- Houses the pressure control of a hydraulic pump and stands on a flat pad of the port cover.
- Datum: the servo passage in the pad, x across, y lengthwise. Pressure passage at (9, 18), drain at (0, 30). M5 threads at (±17, ±40). Each passage has a 7 x 2 O-ring.
- A 7.98 mm spool slides along y above the servo passage. Its 4 mm land controls that passage, and its 11 mm head rests at y = 46 and lifts 4 mm.
- Behind it, a pilot seat has an 11.96 mm nose from y = 72 to 82, then a 20 mm body to y = 96.
- An M24 x 2 plug closes the pressure end. An M27 x 2 cap, reaching 14 mm in, closes the other.
- The customer's M14 x 1.5 line joins the pilot chamber at y = 65, from either side.
- Mineral oil at 350 bar, drain at 2 bar. Spools are not paired with bodies.
- 2,000 a year.

Everything inside lies on one line, so I mill a 44 x 157 x 53 mm block of C45 and bore it from both ends. The 8 mm spool bore is 58 mm long and opens into wider chambers at each end. A hone can therefore run out, and any spool gets its 0.02 mm clearance.

The servo hole is 4 mm, as wide as the spool's land, so the land can just close it.

Two straight drillings start in the chamber floors, where plug and cap already close them off. A 3.5 mm one, 9 mm beside the spool, brings outlet pressure. A 3 mm one, 10.5 mm below it, takes pilot oil to the drain. The walls left are 3.25 mm to the spool bore and 3 mm to the pilot chamber, which is why I want steel.

Oil under the pressure and servo rings lifts the block with 2 x 95 mm² x 35 MPa = 6.7 kN. That averages 1.7 kN on each of four M5 screws, which pass through 5.5 mm holes.

CAD program (OpenSCAD, mm):

```openscad
// Compensator body. The origin is on the spool's axis, 29 mm straight above the servo passage's mouth in the pad.
// PAD_Z, SPOOL_Z and BLOCK_TOP_Z are heights above the axis of the pump's shaft.

$fn = 96;

PAD_Z = 183;
SPOOL_Z = 212;
BLOCK_W = 44;
BLOCK_TOP_Z = 236;
BLOCK_FRONT = -47;
BLOCK_BACK = 110;
BLOCK_SCREWS = [for (x = [-17, 17], y = [-40, 40]) [x, y]];
SIGNAL_Y = 65;
PRESSURE_PORT = [9, 18];
SERVO_PORT = [0, 0];
DRAIN_PORT = [0, 30];
CONTROL_PORTS = [PRESSURE_PORT, SERVO_PORT, DRAIN_PORT];
SPOOL_D = 8;
SPOOL_LAND = 4;
// floors of the pressure, pilot and exhaust chambers
INLET_Y = -12;
CHAMBER_D = 12;
CHAMBER_Y = 46;
EXHAUST_Y = 82;
EXHAUST_Z = -10.5;
SMALL_STUD = 24;
LARGE_STUD = 27;
STUD_PITCH = 2;
STUD_L = 14;
STUD_NECK_L = 4;
LEAD_L = 1;  // 30 degree entry cones for seals
LEAD = LEAD_L * tan(30);
POINT = 0.18;
REAM_STOCK = 0.2;
REAM_ROOM = 0.5;
BLOCK_CHAMFER = 0.8;
EPS = 0.01;

// rotations that turn +z into the way of a drill
PLUS_X = [0, 90, 0];
MINUS_X = [0, -90, 0];
PLUS_Y = [-90, 0, 0];
MINUS_Y = [90, 0, 0];
PLUS_Z = [0, 0, 0];

BLOCK_BOTTOM = PAD_Z - SPOOL_Z;
BLOCK_TOP = BLOCK_TOP_Z - SPOOL_Z;

// What the drill, tap and counterbore of a hole take away; tap and sink are [diameter, depth].
module drilling(mouths, way, d, depth, tap = undef, sink = undef, ream = false, lead = false, point = POINT) {
    steps = [
        if (sink) sink,
        if (tap) tap,
        [d, depth],
        if (ream) [d - REAM_STOCK, depth + REAM_ROOM]
    ];
    last = steps[len(steps) - 1];
    mouth_r = steps[0][0] / 2;
    outline = [
        [0, -EPS],
        [mouth_r + (lead ? LEAD : 0), -EPS],
        if (lead) [mouth_r + LEAD, 0],
        if (lead) [mouth_r, LEAD_L],
        for (i = [0 : len(steps) - 1]) each [
            if (i > 0) [steps[i][0] / 2, steps[i - 1][1]],
            [steps[i][0] / 2, steps[i][1]]
        ],
        [0, last[1] + point * last[0]]
    ];
    for (mouth = mouths)
        translate(mouth)
            rotate(way)
                rotate_extrude()
                    polygon(outline);
}

module stud_port(mouth, way, d, depth, length = STUD_L) {
    drilling([mouth], way, d - STUD_PITCH, depth,
             tap = [d, length + 3], sink = [d + 0.2, STUD_NECK_L], lead = true, point = 0);
}

module block_chambers() {
    // exhaust chamber
    stud_port([0, BLOCK_BACK, 0], MINUS_Y, LARGE_STUD, BLOCK_BACK - EXHAUST_Y);
    // pilot chamber
    drilling([[0, EXHAUST_Y, 0]], MINUS_Y, CHAMBER_D, EXHAUST_Y - CHAMBER_Y - REAM_ROOM,
             ream = true, lead = true, point = 0);
    // pressure chamber
    stud_port([0, BLOCK_FRONT, 0], PLUS_Y, SMALL_STUD, INLET_Y - BLOCK_FRONT);
}

module block_holes() {
    // screws
    drilling([for (p = BLOCK_SCREWS) [p[0], p[1], BLOCK_BOTTOM]], PLUS_Z, 5.5, BLOCK_TOP - BLOCK_BOTTOM + EPS);
    // control ports
    drilling([for (p = CONTROL_PORTS) [p[0], p[1], BLOCK_BOTTOM]], PLUS_Z, SPOOL_LAND, -BLOCK_BOTTOM,
             sink = [11, 1.5]);
    // signal ports
    drilling([[BLOCK_W / 2, SIGNAL_Y, 0]], MINUS_X, 12.5, 16.5, tap = [14, 13.5]);
    drilling([[-BLOCK_W / 2, SIGNAL_Y, 0]], PLUS_X, 12.5, 16.5, tap = [14, 13.5]);
}

module block_galleries() {
    // pressure gallery
    drilling([[PRESSURE_PORT[0], INLET_Y, 0]], PLUS_Y, 3.5, PRESSURE_PORT[1] - INLET_Y + 1);
    // pilot exhaust
    drilling([[0, EXHAUST_Y, EXHAUST_Z]], MINUS_Y, 3, EXHAUST_Y - DRAIN_PORT[1]);
}

module spool_bore() {
    drilling([[0, BLOCK_FRONT, 0]], PLUS_Y, SPOOL_D, CHAMBER_Y - BLOCK_FRONT + 0.5, ream = true);
}

// Block with its top edges chamfered
module block() {
    length = BLOCK_BACK - BLOCK_FRONT;
    height = BLOCK_TOP - BLOCK_BOTTOM;
    translate([-BLOCK_W / 2, BLOCK_FRONT, BLOCK_BOTTOM])
        hull() {
            cube([BLOCK_W, length, height - BLOCK_CHAMFER]);
            translate([BLOCK_CHAMFER, BLOCK_CHAMFER, 0])
                cube([BLOCK_W - 2 * BLOCK_CHAMFER, length - 2 * BLOCK_CHAMFER, height]);
        }
}

difference() {
    block();
    block_chambers();
    block_holes();
    block_galleries();
    spool_bore();
}
```
